Under a robot vacuum's left wheel drive there is an opening through which the drive's arm is fitted. This part closes it and completes the arm's inner bearing. Datum: floor under the robot's centre; x rearward, y to the left, z up.

- The opening runs from x = -75.8 to -1.7 and from y = 100.7 to 146.3, stepped round the tyre, which lies behind x = -25 and outside y = 110.5, and round the arm, which swings down by up to 26.5° behind x = -39 and outside y = 130.5.
- The opening's edge has corners at (-1.7, 100.7), (-52.3, 100.7), (-52.3, 107.7), (-75.8, 107.7), (-75.8, 120.2), (-62.3, 129.2), (-62.3, 137.2) and (-42.1, 146.3); the two at x = -75.8 are rounded to 3.8 mm. Toward tyre and arm it is open.
- The belly round it is at z = 10. It rises by 3.5 mm toward a side brush at (-91, 99), between radius 30 and 15.
- The arm turns about x = -37, z = 27. Its journal is 27.2 mm across at y = 108.5 to 110.5 and loads the bearing with about 10 N. Outside that, a round nose of radius 14.4 turns.
- Fixing points: (-68, 112), (-55.8, 135.5), (-10, 106.5), faces at z = 16, with pilot holes for 2.2 x 9.5 mm thread-forming screws.
- Keep 7 mm above the floor; it meets dust and door bars.

60,000 a year; removable for service.

The cover is part of the belly, so it follows the belly's surface, dish included, with a 2.5 mm ABS skin and 0.3 mm of gap round its edge. Moulding gives that shape and the bearing in one piece.

The arm's nose needs a trough of radius 15.2, whose lowest point is at z = 11.8. In a flat belly that would leave only 1.8 mm of plastic, just where door bars scrape. A barrel of radius 18.5 bulges down to z = 8.5 and restores 3.3 mm.

A saddle 2 mm wide cups the journal from below with 0.12 mm of clearance on the radius. At 10 N the pressure is far below 1 MPa, so the ABS can serve as the bearing.

Three bosses rise to the fixing faces at z = 16. Screws go in from below, and their heads sink into 4.6 mm wells that leave 3.2 mm under each head, so nothing catches on carpet.

The model, in FreeCAD:

```python
"""Left wheel cover. Here y points to the right, against the brief's datum: the right cover is built at positive y, and its mirror image, the left one, lies at negative y."""

import math
import FreeCAD as App
import Part
from FreeCAD import Vector

DRAFT = 1
WALL = 2.5
THIN = 2
HOLE = 2.4
BELLY, TOP = 10, 78
FLOOR = BELLY + WALL
DISH_R, DISH_FLAT_R, DISH_DEPTH = 30, 15, 3.5
PIVOT_X = -37
PIVOT_Z = 27
ARM_Y = 131
NOSE_R = 14.4
JOURNAL_D = 27.2
HOUSING_Y0 = 110.5
COVER_SCREWS, COVER_SEAT = [(-68, 112), (-55.8, 135.5), (-10, 106.5)], 16
BRUSH_AT = (-91, 99)
FAR = 200


def rect(x0, x1, y0, y1, z):
    return Part.makePolygon([Vector(x0, y0, z), Vector(x1, y0, z), Vector(x1, y1, z), Vector(x0, y1, z), Vector(x0, y0, z)])


def discs(d, points, z0, z1, draft=0):
    """Upright round pins from height z0 to z1; with a draft they narrow on the way."""
    r, h = d / 2, z1 - z0
    if draft:
        return [Part.makeCone(r, r - h * math.tan(math.radians(draft)), h, Vector(x, y, z0)) for x, y in points]
    return [Part.makeCylinder(r, h, Vector(x, y, z0)) for x, y in points]


def across(d, y0, y1):
    """A cylinder about the arm's pivot, from y0 to y1."""
    return Part.makeCylinder(d / 2, y1 - y0, Vector(PIVOT_X, y0, PIVOT_Z), Vector(0, 1, 0))


def dish(z):
    """The dish round the side brush, sunk into a surface at height z."""
    flare = (DISH_R - DISH_FLAT_R) / DISH_DEPTH
    return Part.makeCone(DISH_R + flare, DISH_FLAT_R, DISH_DEPTH + 1, Vector(*BRUSH_AT, z - 1))


def cover_plan():
    """Outline of the right wheel cover, extruded to the full height."""
    points = [(-75.5, 108), (-52, 108), (-52, 101), (-2, 101), (-2, HOUSING_Y0), (-25, HOUSING_Y0), (-25, ARM_Y - 0.5), (-39, ARM_Y - 0.5), (-39, 146), (-42, 146), (-62, 137), (-62, 129), (-75.5, 120)]
    outline = Part.makePolygon([Vector(x, y, 0) for x, y in points + points[:1]])
    plan = Part.Face(outline).extrude(Vector(0, 0, TOP))
    corners = [e for e in plan.Edges if e.BoundBox.XMax < -75.4 and e.BoundBox.ZLength > TOP / 2]
    return plan.makeFillet(3.5, corners)


def make_right_wheel_cover():
    # lower half of the arm's inner bearing
    x0, x1 = PIVOT_X - JOURNAL_D / 2 - 0.2, PIVOT_X + JOURNAL_D / 2 + 0.2
    y0, y1 = HOUSING_Y0 - THIN, HOUSING_Y0
    z0, z1 = FLOOR - 1, PIVOT_Z - 7
    t = (z1 - z0) * math.tan(math.radians(DRAFT))
    saddle = Part.makeLoft([rect(x0, x1, y0, y1, z0), rect(x0 + t, x1 - t, y0 + t, y1 - t, z1)], True, True)
    saddle = saddle.cut(across(JOURNAL_D + 0.24, 0, FAR))

    cover = Part.makeBox(100, 65, WALL, Vector(-90, 90, BELLY))
    cover = cover.fuse(dish(FLOOR)).removeSplitter()
    cover = cover.fuse(discs(7.4, COVER_SCREWS, FLOOR - 1, COVER_SEAT, DRAFT)).removeSplitter()
    cover = cover.cut(dish(BELLY))

    # the barrel under the arm's nose
    barrel = across(2 * (PIVOT_Z - BELLY) + 3, 0, FAR).common(Part.makeBox(FAR, FAR, BELLY + 1, Vector(-FAR, 0, 0)))
    cover = cover.fuse(barrel).removeSplitter()
    cover = cover.common(cover_plan())
    cover = cover.cut(across(2 * NOSE_R + 1.6, HOUSING_Y0, FAR))
    cover = cover.fuse(saddle).removeSplitter()

    cover = cover.cut(discs(4.6, COVER_SCREWS, BELLY, COVER_SEAT - 3.2))
    cover = cover.cut(discs(HOLE, COVER_SCREWS, BELLY, COVER_SEAT))
    cover = cover.cut([Part.makeBox(7, 5, 0.4, Vector(-55.5 - 3.5, 114.5 + 6.2 * k - 2.5, BELLY)) for k in range(3)])
    return cover.removeSplitter()


part = make_right_wheel_cover()

result = part.mirror(Vector(0, 0, 0), Vector(0, 1, 0))
Part.show(result)
```
